- Connects a pre-aligner's lift yoke to the hub of its wafer-lifting arms, round a fixed spindle housing. It rises 10 mm.
- Datum: the yoke's top face on the spindle's axis, z up, lift lowered; angles anticlockwise from above.
- Yoke: bore 50 H7, 6.35 deep. On radius 29.5 it has M3 threads at 45°, 135°, 225° and 305°, and 5 mm air holes at 0°, 90°, 180° and 270°.
- Lift hub: 83 across, underside at z 20.9 with a spigot of 81. M2.5 screws on radius 38 at 29.7°, 149.7° and 269.7°; levelling screws press down 9.5° further.
- Housing: 40 across, up to z 15.65. The lift is centred on it with 1 mm gauge pins.
- Cover: opening 85, z 22.45 to 23.65. It must stay closed to 1 mm throughout, while a fan draws air down inside.
- A hand may press 20 N at radius 153.
- Cleanroom; 150 a year.

As the lift rises, the hub leaves the cover's opening and this sleeve takes its place. So its outside is 83 mm, like the hub's, and the gap stays at 1 mm over the whole stroke.

It is a round cup, turned from 6061-T6, drilled and anodised. A pilot 6 mm long centres it in the yoke. The 42 mm bore leaves room for the 1 mm gauge pins round the housing, which it never touches in use.

Above a 5 mm floor the inside opens to 68 mm. That gives the M3 heads room, and leaves a 7.5 mm wall for the hub's M2.5 threads and levelling screws. A rim 1 mm high centres the hub.

The uneven hole at 305° lets the sleeve go on one way only, so the arms keep their angle to the yoke. Four 5 mm holes carry the air on down.

A hand puts 20 x 153 / (2 x 29.5) = 52 N on one screw.

The model, in build123d:

```python
"""Lift sleeve. z = 0 is its face on the yoke. Its bore runs 1 clear of the bearing housing, and its wall keeps the cover's opening shut once the hub has risen out of it."""

import math
from build123d import *

PLATE = 6.35
FIT = 0.04  # comes off pilots and tongues
EDGE = 0.4
PITCH = {2: 0.4, 2.5: 0.45, 3: 0.5, 4: 0.7, 5: 0.8, 8: 1.25}
CLEAR = {2: 2.4, 2.5: 2.9, 3: 3.4, 4: 4.5}
LIFT_ANGLE = -34.3
THIRDS = (0, 120, 240)
HUB_D = 83
LIFT_TOP = 145.6
LIFT_HUB_Z = LIFT_TOP - PLATE
LEVEL_R = 38
PULL_TURN = 64
QUARTERS = (45, 135, 225, 315)
YOKE_Z = 112
YOKE_TOP = YOKE_Z + PLATE
SLEEVE_ID, SLEEVE_FLOOR, SLEEVE_BORE, SLEEVE_PILOT, SLEEVE_PILOT_L, SLEEVE_SCREW_R, SLEEVE_VENT_D = 68, 5, 42, 50, 6, 29.5, 5
SLEEVE_SCREW_ANGLES = (45, 135, 225, 305)  # uneven, so that the sleeve goes on one way only
LIP_D, LIP_H = 81, 1
UP = (0, 0, 1)
RIGHT = (1, 0, 0)
BACK = (0, 1, 0)
HANGS = (Align.CENTER, Align.CENTER, Align.MAX)


def at(x, y, z, way=UP):
    """A place whose z axis points the given way."""
    return Location(Plane((x, y, z), x_dir=BACK if way[0] else RIGHT, z_dir=way))


def on(points, z, way=UP):
    return [at(x, y, z, way) for x, y in points]


def ring(radius, angles, turn=0, x=0):
    return [(x + radius * math.cos(math.radians(a + turn)), radius * math.sin(math.radians(a + turn))) for a in angles]


def drill(places, d, depth):
    with Locations(*places):
        Cylinder(d / 2, depth, align=HANGS, mode=Mode.SUBTRACT)


def tap(places, d, depth):
    """Blind threads; the tap drill goes three pitches deeper."""
    drill(places, d, depth)
    drill(places, d - PITCH[d], depth + 3 * PITCH[d])


def outline(points, plane=Plane.XY, radius=0):
    with BuildSketch(plane) as sketch:
        with BuildLine():
            Polyline(*points, close=True)
        make_face()
        if radius:
            fillet(sketch.vertices(), radius)
    return sketch.sketch


def turned(*steps):
    """The half section of a round piece, from (diameter, z) pairs."""
    return outline([(d / 2, z) for d, z in steps], Plane.XZ)


def rims(part, *which):
    """The circular edges about the z axis at the given (diameter, z)."""
    return [e for e in part.edges().filter_by(GeomType.CIRCLE)
            if any(abs(2 * e.radius - d) < 1e-3 and (e.arc_center - Vector(0, 0, z)).length < 1e-3 for d, z in which)]


top, pilot = LIFT_HUB_Z - YOKE_TOP, SLEEVE_PILOT - FIT
with BuildPart() as part:
    revolve(turned((SLEEVE_BORE, -SLEEVE_PILOT_L), (pilot, -SLEEVE_PILOT_L), (pilot, 0), (HUB_D, 0), (HUB_D, top + LIP_H), (LIP_D, top + LIP_H),
                   (LIP_D, top), (SLEEVE_ID, top), (SLEEVE_ID, SLEEVE_FLOOR), (SLEEVE_BORE, SLEEVE_FLOOR)), Axis.Z)
    chamfer(rims(part, (pilot, -SLEEVE_PILOT_L), (HUB_D, 0), (SLEEVE_ID, top), (SLEEVE_BORE, SLEEVE_FLOOR)), EDGE)
    drill(on(ring(SLEEVE_SCREW_R, SLEEVE_SCREW_ANGLES), SLEEVE_FLOOR), CLEAR[3], SLEEVE_FLOOR)
    drill(on(ring(SLEEVE_SCREW_R, QUARTERS, 45), SLEEVE_FLOOR), SLEEVE_VENT_D, SLEEVE_FLOOR)  # the fan draws air down through these
    tap(on(ring(LEVEL_R, THIRDS, LIFT_ANGLE + PULL_TURN), top), 2.5, 6)

result = part.part
```
